A measuring machine's steel stand has a cable tray along its right side, in which an energy chain rolls. Two arms, one at each right-hand leg, hold the tray out from the stand.

- Leg: welded steel tube, 120 mm square; the arm starts on its outer face, at the middle of its width.
- Tray: its flat floor lies on the arm, 248.5 mm above the ground. It covers 257.5 to 367.5 mm from the leg's face.
- Two M4 screws come down through the tray at 274.5 and 350.5 mm from the leg, on the arm's centre line. One fitter drives them from above, with no hand free for a nut.
- Load: 40 N from tray, chain and lines, about 312 mm from the leg.
- The arm may not stick out past the tray.
- Indoor use; 80 a year.

The load hardly matters: 40 N × 312 mm is 12.5 N m, which gives 2 MPa in a 40 mm square tube with 4 mm walls. The screws decide the wall. They need threads in the arm itself, and 4 mm holds nearly six turns of M4, so no nuts are wanted.

I use S235 tube because it welds to the leg without preparation. A square section gives the tray a flat seat and the weld a straight edge on all four sides.

The arm is sawn square to 360 mm. That carries the outer screw with 9.5 mm of tube beyond it and ends 7.5 mm short of the tray's edge. The two holes are drilled and tapped through the top wall only, in a jig, since their 76 mm spacing has to match the tray.

CAD program (OpenSCAD, mm):

```openscad
// Tray arm. z runs outward along its axis from the leg's face, and y is up.
// Y_TRAY_SCREWS are in the stand's axes: x outward from its middle.

$fn = 96;

TUBE = 120;
STAND_X = 420;
ARM = 40;
ARM_WALL = 4;
ARM_L = 360;
Y_TRAY_X = 792.5;
BOTH = [-1, 1];
eps = 0.01;

Y_TRAY_SCREWS = [for (i = BOTH) Y_TRAY_X + 38 * i];

module oblong(w, h, r) {
    offset(r = r)
        square([w - 2 * r, h - 2 * r], center = true);
}

module box_tube(w, h, wall, r, length) {
    linear_extrude(length)
        difference() {
            oblong(w, h, r);
            oblong(w - 2 * wall, h - 2 * wall, r - wall);
        }
}

difference() {
    box_tube(ARM, ARM, ARM_WALL, 1.5 * ARM_WALL, ARM_L);

    // Tapped holes
    for (x = Y_TRAY_SCREWS)
        translate([0, ARM / 2 - ARM_WALL - eps, x - STAND_X - TUBE / 2])
            rotate([-90, 0, 0])
                cylinder(d = 4, h = ARM_WALL + 2 * eps);
}
```
